This is the underside of the left panel of a drone's sloping tail. Take the panel's middle as datum along its length, positive up the slope, and measure aft from the leading edge.

The panel is 772 long. Ribs give a symmetrical aerofoil, 297 in chord and 10% thick. They stand at 0, ±354.8 and ±384.5, each 3 thick. An upper skin meets this one on the chord plane, and a 4 mm rod backs the front seam.

Two control flaps, each 350 long with a round nose of 8 mm radius, hinge 231 behind the leading edge. They lie either side of the middle rib. Each has a servo on a cover, 64 x 70 with 5 mm corners, that must come out downward. The covers' centres lie 77 ahead of the hinge, at +158.4 and -196.4. Each cover is screwed to a well, 82 x 88, that is bonded to the inside of this skin.

Air load is about 750 Pa. We build 60 a year, and the tail stands outdoors.

Thermoformed polycarbonate, 1 mm thick, suits a light curved panel at 60 a year. A half aerofoil opens toward the chord plane, so it comes off the tool without undercuts. It stops 0.09 mm short of that plane to leave room for the upper skin.

One cut-out 706.6 mm long serves both flaps. It ends exactly at the faces of the ribs at ±354.8, so the skin is supported right up to its edge. Outside it, a strip about 33 mm wide at each end runs on to the trailing edge and keeps the panel's outline.

The cut-out's front edge lies 5 mm ahead of the hinge, so the skin laps 3 mm over the flaps' round noses.

The servo openings are 64.8 x 70.8 mm, with 0.4 mm all round each cover and rounded corners. They are routed after forming, and the outside is painted against sunlight.

The part in FreeCAD (millimetres):

```python
"""Left lower tail skin.

x runs aft, with the leading edge at x = 2136; y runs up the slope from the panel's middle; the chord plane is z = 0, and this skin lies below it.
"""

import math
import FreeCAD as App
import Part
from FreeCAD import Vector

SIDES = (-1, 1)  # down the slope, up the slope
SEAM = 0.09  # each skin stops this far from its parting plane
RIB = 3
TAIL_FOIL = (0.10, 0)
SKIN, EDGE = 1.0, 0.3  # a trailing edge is 2 x (skin + EDGE) thick
FLAP_CHORD = 66
FLAP_COVE = 5
FLAP_PLAY = 0.9
RUDDERVATOR_L = 350
PUSHROD = 87
SERVO_AXIS = 10
COVE_R = 2
SERVO_COVER = (64, 70, 5)
SERVO_COVER_GAP = 0.4
WELL_X, WELL_Y = SERVO_AXIS - PUSHROD, 19  # the cover's middle, from the hinge and from the arm
TAIL_NOSE = 2136
TAIL_CHORD = 297
PANEL_FROM = 80
PANEL_TO = 852
PANEL_HALF = (PANEL_TO - PANEL_FROM) / 2
TAIL_HINGE = TAIL_NOSE + TAIL_CHORD - FLAP_CHORD
RUDDERVATOR_Y = RUDDERVATOR_L / 2 + FLAP_PLAY + RIB / 2


def block(x0, x1, y0, y1, z0, z1):
    return Part.makeBox(abs(x1 - x0), abs(y1 - y0), abs(z1 - z0), Vector(min(x0, x1), min(y0, y1), min(z0, z1)))


def round_upright(box, radius):
    return box.makeFillet(radius, [e for e in box.Edges if e.BoundBox.ZLength > 1])


def spline(points):
    curve = Part.BSplineCurve()
    curve.interpolate(Points=points, Parameters=[float(i) for i in range(len(points))])
    return curve.toShape()


def foil_point(u, chord, foil, skin=SKIN, inset=0.0):
    """(x, z) on an aerofoil: u is -1 under the trailing edge, 0 at the nose and 1 over the trailing edge."""
    def on(u):
        s = u * u
        half = 5 * foil[0] * chord * (0.2969 * abs(u) - 0.126 * s - 0.3516 * s ** 2 + 0.2843 * s ** 3 - 0.1036 * s ** 4) + (skin + EDGE) * s
        return s * (chord - skin), math.copysign(half, u) + 4 * foil[1] * chord * s * (1 - s) * (1.2 - 0.45 * s)
    (x, z), (x0, z0), (x1, z1) = on(u), on(u - 1e-4), on(u + 1e-4)
    step = math.hypot(x1 - x0, z1 - z0)
    return x + inset * (z1 - z0) / step, z - inset * (x1 - x0) / step


def shares(stop):
    return [math.sqrt(stop) * k / 14 for k in range(-14, 15)]


def foil_wire(nose, chord, foil, skin=SKIN, inset=0.0, stop=1.0):
    """An aerofoil in the XZ plane with its nose at x = nose; a hollow one ends at the share stop of the chord."""
    points = [Vector(nose + x, 0, z) for x, z in (foil_point(u, chord, foil, skin, inset) for u in shares(stop))]
    if inset:
        return Part.Wire([spline(points), Part.makeLine(points[-1], points[0])])
    return Part.Wire([spline(points), spline([points[-1], Vector(nose + chord, 0, 0), points[0]])])


def tail_wire(inset=0.0, stop=1.0):
    return foil_wire(TAIL_NOSE, TAIL_CHORD, TAIL_FOIL, inset=inset, stop=stop)


def tail_body(y0, y1, inset=0.0, stop=1.0):
    return Part.makeLoft([tail_wire(inset, stop).translated(Vector(0, y, 0)) for y in (y0, y1)], True, True)


def skin_room(face, y0, y1):
    return block(0, 3000, y0, y1, face * SEAM, face * 100)


def cove(length):
    """The cut-out for a control surface, from its hinge."""
    return round_upright(block(-FLAP_COVE, FLAP_CHORD + 10, -length / 2, length / 2, -40, 40), COVE_R)


def well_prism(way, length, width, radius):
    """Upright through a servo's well, drawn from the hinge. The servo's output points to way y."""
    x, y = WELL_X, -way * WELL_Y
    return round_upright(block(x - length / 2, x + length / 2, y - width / 2, y + width / 2, -40, 40), radius)


WELL_OPENING = (SERVO_COVER[0] + 2 * SERVO_COVER_GAP, SERVO_COVER[1] + 2 * SERVO_COVER_GAP, SERVO_COVER[2] + SERVO_COVER_GAP)
TAIL_COVE = 4 * RUDDERVATOR_Y - RIB


def make_tail_skin(face, side=0):
    """The upper one is the same for both panels."""
    skin = tail_body(-PANEL_HALF - 5, PANEL_HALF + 5).common(skin_room(face, -PANEL_HALF, PANEL_HALF))
    skin = skin.cut(tail_body(-PANEL_HALF - 9, PANEL_HALF + 9, SKIN))
    skin = skin.cut(cove(TAIL_COVE).translated(Vector(TAIL_HINGE, 0, 0)))
    if face < 0:
        for a in SIDES:
            skin = skin.cut(well_prism(-side, *WELL_OPENING).translated(Vector(TAIL_HINGE, a * RUDDERVATOR_Y, 0)))
    return skin


result = make_tail_skin(-1, -1)
Part.show(result)
```
